- Draws the nut that closes one finger of a prosthetic hand, and holds it without power.
- Datum: front face of a fixed bush for a 3 mm journal; z runs toward the finger. The bush fills z −2.8 to 0.
- Drive gear: 3 mm bore with a flat 1.25 mm from the axis, z −9 to −5.3. It presses on a thrust bearing ahead of it, which takes the finger's pull.
- Gear and screw are held together from behind, with adjustable end float. Room ends at z −11.8.
- Nut: M4 × 0.7 thread, 6 mm long. Its rear end travels from z 24.6 (finger open) to 1.0 (closed). Its bore is blind 28.2 mm ahead of that end.
- Pull toward the finger: 135 N turning, 550 N static.
- About 34 turns a second; grease.
- 2,000 a year.

The pull runs from the thread through the journal to whatever holds the gear, so the rear end must carry 550 N. An M2.5 stud, 3.6 mm long, does this at 550 / 3.39 = 162 MPa. Its nut also sets the end float, because the journal stops 1.2 mm inside the gear and the flat starts 0.7 mm ahead of it.

The screw is turned and screw-cut from ground stainless 303 bar, then the flat is milled.

The nut's travel fixes the length. The tip is at z 29: that leaves 3.9 mm of full thread engaged with the finger open, and 0.2 mm to the blind end of the bore with it closed. At the other end a 4 mm collar, 0.8 mm thick, rests on the bush and also clears the closed nut by 0.2 mm. A 1.5 mm relief behind the thread gives the tool its run-out.

The part in FreeCAD (millimetres):

```python
"""Lead screw."""

import FreeCAD as App
import Part
from FreeCAD import Vector

GEAR_W = 2
GEAR_NOSE = 0.5
BULKHEAD_X = -66
SCREW_TIP_X = -30.5
SCREW_D = 4
JOURNAL_D = 3
FLAT_AT = 1.25
THRUST_W = 4.5
SLEEVE_L = 2
THRUST_X = BULKHEAD_X + THRUST_W
SCREW_X = THRUST_X + SLEEVE_L
FLANGE_D = 5.5
FLANGE_T = 1
HUB_SOCKET = 5.2


def round_body(*profile):
    """A profile of (radius, z) revolved about z."""
    points = [Vector(r, 0, z) for r, z in profile]
    face = Part.Face(Part.makePolygon(points + points[:1]))
    return face.revolve(Vector(0, 0, 0), Vector(0, 0, 1), 360)


COLLAR_L = 0.8
RELIEF_L = 1.5
STUD_D = 2.5
STUD_L = 3.6
SCREW_L, JOURNAL_L = SCREW_TIP_X - SCREW_X, SCREW_X - BULKHEAD_X + GEAR_NOSE + GEAR_W - 1.2
FLAT_L = 3.2  # it starts ahead of the gear, so that the gear's nut sets the end float


def screw_rim(length, stud):
    """A finger's screw has a collar at one end of its journal and a stud at the other; the thumb's has a flange that is held both ways."""
    r, j = SCREW_D / 2, JOURNAL_D / 2
    c, t = (r, COLLAR_L) if stud else (FLANGE_D / 2, FLANGE_T)
    return [(c, 0), (c, t), (j, t), (j, t + RELIEF_L), (r, t + RELIEF_L), (r, length - 0.5), (r - 0.5, length)]


def journal_rim(length, stud):
    j, s = JOURNAL_D / 2, STUD_D / 2
    return [(s - 0.25, -length - STUD_L), (s, 0.25 - length - STUD_L)] * stud + [(s, -length), (j, j - s - length), (j, 0)]


length = SCREW_L
journal = JOURNAL_L
stud = True

rim = journal_rim(journal, stud) + screw_rim(length, stud)
screw = round_body((0, rim[0][1]), *rim, (0, length))
flat = Part.makeBox(3 - FLAT_AT, 6, FLAT_L if stud else HUB_SOCKET, Vector(FLAT_AT, -3, -journal))
screw = screw.cut(flat).removeSplitter()

result = screw
Part.show(result)
```
